On top of a robot's mast, one part carries the turning neck, its servo and the emergency stop. Datum: the neck's seat on its axis; x to the stop's side, y backward.

- Mast: 20 mm square, its rear face at y −30, its top 20 mm down. M5 threads: down its centre, and in the rear face 82 mm down.
- Neck: pilot 30 mm across and 3 mm deep; M3 screws at (±16, ±16).
- Servo: body 40 × 20 mm, centred at x 10, hung in rubber bushes from 2.9 mm screws at x −14 and 34, y ±5, on a face 41.7 mm down.
- The neck shaft, 22 mm across below the seat, carries a 7 mm screw head toward the back, its middle 11 mm down and its end 14.2 mm from the axis; it must be stopped at 70 degrees each way.
- Stop button: 22 mm hole at x 94, its seat 10 mm down; 45 N downward.
- Covers: M3 at (±36, −10) from above, and from behind at x ±24, 7 mm down, on a seat at y 42. They form a dome, its crown 12 mm above the neck's seat, with a 47 mm opening round the stop that this part must fill.
- Clip for the lead to the head's eyes: a 2.9 mm screw along x, into the side away from the stop, at y −17, 38.2 mm down.
- Two a year.

So many seats at odd places, two pieces a year: sintered PA12 in one piece keeps them aligned without a jig. Built with its deck level, the pilot bore comes out round.

The palm on the stop rules the strength. 45 N at 94 mm is 4.2 N m, which the two mast screws take as a couple over 62 mm, about 70 N. So the mount has a 5 mm plate down the mast's back and a 5 mm cap over its top. The button's turret hangs on two webs, 3 mm thick and 32 mm high. At their root 45 × 51 = 2,300 N mm over 1,000 mm³ is 2.3 MPa.

A 6 mm deck carries neck and covers on brass inserts. The servo hangs in a window of a 7 mm shelf with 0.7 mm free all round, so that it can align itself to the shaft. Two blocks under the deck stop the screw head at 70 degrees.

The model, in CadQuery:

```python
"""Neck mount. Heights count from the floor: the neck's seat is at z = 750, and its axis at x = y = 0."""

import math
import cadquery as cq

BODY_Y, COLUMN_Y, COLUMN_W, COLUMN_TOP = 130, 90, 20, 730
COLUMN_OFFSET = COLUMN_Y - BODY_Y
WALL, SHELL_PLAY, FULLNESS = 2.2, 0.5, 3.1
CHEST_Z = 262
SHOULDER_Z = 625
CROWN_Z = 762
CHEST_ROWS = [(CHEST_Z, 95, 66), (322, 98, 68), (383, 105, 72), (443, 114, 77), (504, 123, 82), (564, 128, 85), (SHOULDER_Z, 130, 86)]
STOP_AT, STOP_Z, TURRET_D, TURRET_H, TURRET_T = (94, 0), 740, 46, 34, 4  # on the shoulder, pressed downward
STOP_D = 22
NECK_Z = 750
NECK_STOP = 70
NECK_PILOT_D = 30
NECK_PILOT_L = 3
NECK_HOLES = [(x, y) for x in (-16, 16) for y in (-16, 16)]
SHOULDER_POSTS = [(-36, -10), (36, -10)]
NAPE_POSTS, DECK_BACK = [(-24, 743), (24, 743)], 42  # x and height of the nape cover's upper screws, and their seat
SPINDLE_FOOT_D = 22
STOP_HEAD_D = 7
STOP_BLOCK = (10, 7, 9)
STOP_BLOCK_R = 15
SERVO_Z, SERVO, SERVO_MID, SERVO_EAR_Z = 717, (40, 20, 38), 10, -10  # standard servo
BUSH_T = 1.5
BUSH_SQUEEZE = 0.2
SHELF_Z = SERVO_Z + SERVO_EAR_Z + BUSH_T - BUSH_SQUEEZE
SERVO_HOLES = [(x, y) for x in (-14, 34) for y in (-5, 5)]  # 48 x 10
MOUNT_X, MOUNT_T, MOUNT_SCREW_Z, NECK_DECK_T = (-25, 43), 5, 668, 6
CLEAR = {2.2: 2.4, 2.5: 2.8, 3: 3.4, 3.5: 4, 4: 4.5, 5: 5.5}  # clearance holes by screw
TAPPING_PILOT = 2.3  # for 2.9 mm screws in plastics
BACK = cq.Plane(origin=(0, 0, 0), xDir=(-1, 0, 0), normal=(0, 1, 0))
EYE_CLIP = cq.Plane(origin=(MOUNT_X[0], -17, SHELF_Z + 3.5), xDir=(0, 0, 1), normal=(-1, 0, 0))


def block(x, y, z):
    """A box between three pairs of coordinates."""
    return cq.Workplane("XY", origin=(x[0], y[0], z[0])).box(*(b - a for a, b in (x, y, z)), centered=False)


def rounds(points, d, z, on="XY"):
    """Bosses or holes of diameter d at points of a plane, between two heights."""
    return cq.Workplane(on).workplane(offset=z[0]).pushPoints(points).circle(d / 2).extrude(z[1] - z[0])


def span(width, middle=0):
    return middle - width / 2, middle + width / 2


def section(z, a, b):
    """The body's outline at height z, between an ellipse and a rectangle."""
    turns = [2 * math.pi * k / 32 for k in range(32)]
    fulls = [(abs(math.sin(t)) ** FULLNESS + abs(math.cos(t)) ** FULLNESS) ** (-1 / FULLNESS) for t in turns]
    points = [cq.Vector(-a * f * math.sin(t), b * f * math.cos(t), z) for t, f in zip(turns, fulls)]
    return cq.Wire.assembleEdges([cq.Edge.makeSpline(points, periodic=True, parameters=list(range(33)))])


def shoulder_skin():
    """The covers' dome, which closes the robot's chest"""
    z, a, b = CHEST_ROWS[-1]
    rows = []
    for k in range(15):
        t = math.radians(84 * k / 14)
        f = (math.sin(t) ** 3 + math.cos(t) ** 3) ** (-1 / 3)
        rows.append((z + (CROWN_Z - z) * f * math.sin(t), a * f * math.cos(t), b * f * math.cos(t)))
    return cq.Solid.makeLoft([section(*row) for row in rows])


def stop_turret():
    """The stop button's seat, on two webs from the mount's side"""
    low = STOP_Z - TURRET_H
    rim = (  # it rises with the shoulder, and closes the covers' notch
        rounds([STOP_AT], TURRET_D, (STOP_Z, CROWN_Z))
        .cut(rounds([STOP_AT], TURRET_D - 2 * WALL, (STOP_Z, CROWN_Z)))
        .intersect(cq.Workplane(obj=shoulder_skin()))
    )
    return (
        rounds([STOP_AT], TURRET_D, (low, STOP_Z))
        .union(block((MOUNT_X[1], STOP_AT[0]), span(32), (SHELF_Z, STOP_Z)))
        .cut(block((MOUNT_X[1], STOP_AT[0] - TURRET_D / 2), span(26), (SHELF_Z, STOP_Z - TURRET_T)))
        .cut(rounds([STOP_AT], TURRET_D - 2 * WALL, (low, STOP_Z - TURRET_T)))
        .cut(rounds([STOP_AT], STOP_D + SHELL_PLAY, (low, STOP_Z)))
        .union(rim)
    )


face, deck, shelf = COLUMN_OFFSET + COLUMN_W / 2, NECK_Z - NECK_DECK_T, SHELF_Z
left, right = MOUNT_X
mount = (
    cq.Workplane("XZ", origin=(0, face, 0))
    .polyline([(-10, MOUNT_SCREW_Z - 10), (10, MOUNT_SCREW_Z - 10), (right, shelf), (right, deck), (left, deck), (left, shelf)])
    .close()
    .extrude(-MOUNT_T)
)
plan = block((-right, right), (face, DECK_BACK), (deck, NECK_Z)).edges("|Z and >Y").fillet(24)
mount = (
    mount.union(block(span(COLUMN_W), (face - COLUMN_W, face), (COLUMN_TOP, COLUMN_TOP + MOUNT_T)))
    .union(plan)
    .union(block(MOUNT_X, (face, 16), (shelf, shelf + 7)))
    .union(block((left, left + 3), (face, 2), (shelf, deck)))
    .union(block((right - 3, right), (face, 16), (shelf, deck)))
    .union(stop_turret())
)
for x, z in NAPE_POSTS:
    mount = mount.union(block(span(10, x), (DECK_BACK - 10, DECK_BACK), (z - 5, NECK_Z)))
for s in (-1, 1):  # the head of the screw in the spindle meets these stops
    stop = (
        cq.Workplane("XY")
        .box(*STOP_BLOCK, centered=(True, True, False))
        .translate((s * (STOP_HEAD_D + STOP_BLOCK[0]) / 2, STOP_BLOCK_R, deck - STOP_BLOCK[2]))
        .rotate((0, 0, 0), (0, 0, 1), -s * NECK_STOP)
    )
    mount = mount.union(stop)
mount = (
    mount.cut(block(span(SERVO[0] + 1.4, SERVO_MID), span(SERVO[1] + 1.4), (shelf, shelf + 7)))
    .cut(rounds(SERVO_HOLES, TAPPING_PILOT, (shelf, shelf + 7)))
    .cut(rounds([(0, 0)], TAPPING_PILOT, (-8.5, 0), EYE_CLIP))
    .cut(rounds([(0, 0)], NECK_PILOT_D + SHELL_PLAY, (NECK_Z - NECK_PILOT_L - SHELL_PLAY, NECK_Z)))
    .cut(rounds([(0, 0)], SPINDLE_FOOT_D + 1.5, (deck, NECK_Z)))
    .cut(rounds(NECK_HOLES + SHOULDER_POSTS, 4, (deck, NECK_Z)))
    .cut(rounds(NAPE_POSTS, 4, (DECK_BACK - 7.5, DECK_BACK), BACK))
    .cut(rounds([(0, COLUMN_OFFSET)], CLEAR[5], (COLUMN_TOP, deck)))
    .cut(rounds([(0, MOUNT_SCREW_Z)], CLEAR[5], (face, face + MOUNT_T), BACK))
)

result = mount
```
